The base plate of a 51 g quadrotor has two identical outer faces joined by a 0.17 mm adhesive sheet, and this part is one of those faces; 20 are needed a year. From the plate's centre, with each arm's x axis pointing outwards, four arm floors are bonded on from x = 22 to 40.5 mm and y = −10.5 to −0.9 mm, each located by pins through 1.2 mm holes at (25, −6) and (35, −6). A 2 mm pivot pin stands at the centre, and four printed posts have 1.4 mm pegs at 24.5 mm radius, 40° round from each arm. Each arm brings 0.25 N of upward thrust at x = 86 mm. It flies indoors, and every gram costs flight time.

The face has to tie four arms, a pin and four posts together at little mass. I cut it by laser from 0.3 mm phenolic laminate: a flat outline with 13 small holes needs no tool.

The outline is a star. Its ends reach x = 41 mm, just past the bonded floors, and the hollows between them come in to 27 mm radius, which still leaves about 1.9 mm of sheet outside each post hole.

Where an arm's floor begins, the moment is 0.25 × 64 = 16 mN m. The plate is some 35 mm wide there, and two skins 0.17 mm apart see about 5 MPa.

The pin gets a 2.2 mm hole. The pegs get 1.8 mm, so that four printed pegs enter together despite their scatter, and glue fills the play. The arm holes are 1.2 mm, to match the floors.

The model, in CadQuery:

```python
"""Ground skin."""

from math import cos, radians, sin
import cadquery as cq

SKIN = 0.3
KEY_HOLE = 1.2  # for the pins that locate the arm floors
ARMS = range(4)
FLOOR_W = 10.5
ARM_PINS = [(x, -6) for x in (25, 35)]  # two pins hold each arm in line on the ground tile while it is stuck down
PIN_D = 2
PIN_PLAY = 0.2
GROUND_END, GROUND_LIP = 41, 1
HOLLOW_R, HOLLOW_ANGLE = 27, 37
POST_R = 24.5
POST_ANGLE = 40
POST_PEG_D = 1.4
PEG_PLAY = 0.4  # holes of 1.8, ISO 273 coarse, take all four printed pegs at once; glue fills the play


def sind(a): return sin(radians(a))


def cosd(a): return cos(radians(a))


def polar(r, a): return (r * cosd(a), r * sind(a))


def on_each_arm(points):
    return [
        (x * cosd(90 * k) - y * sind(90 * k), x * sind(90 * k) + y * cosd(90 * k))
        for k in ARMS
        for x, y in points
    ]


def ground_outline():
    corners = [(GROUND_END, -FLOOR_W), (GROUND_END, GROUND_LIP), polar(HOLLOW_R, HOLLOW_ANGLE)]
    return (
        cq.Workplane("XY")
        .polyline(on_each_arm(corners)).close()
        .pushPoints([(0, 0)]).circle((PIN_D + PIN_PLAY) / 2)
        .polarArray(POST_R, POST_ANGLE, 360, 4).circle((POST_PEG_D + PEG_PLAY) / 2)
        .pushPoints(on_each_arm(ARM_PINS)).circle(KEY_HOLE / 2)
    )


result = ground_outline().extrude(SKIN)
```
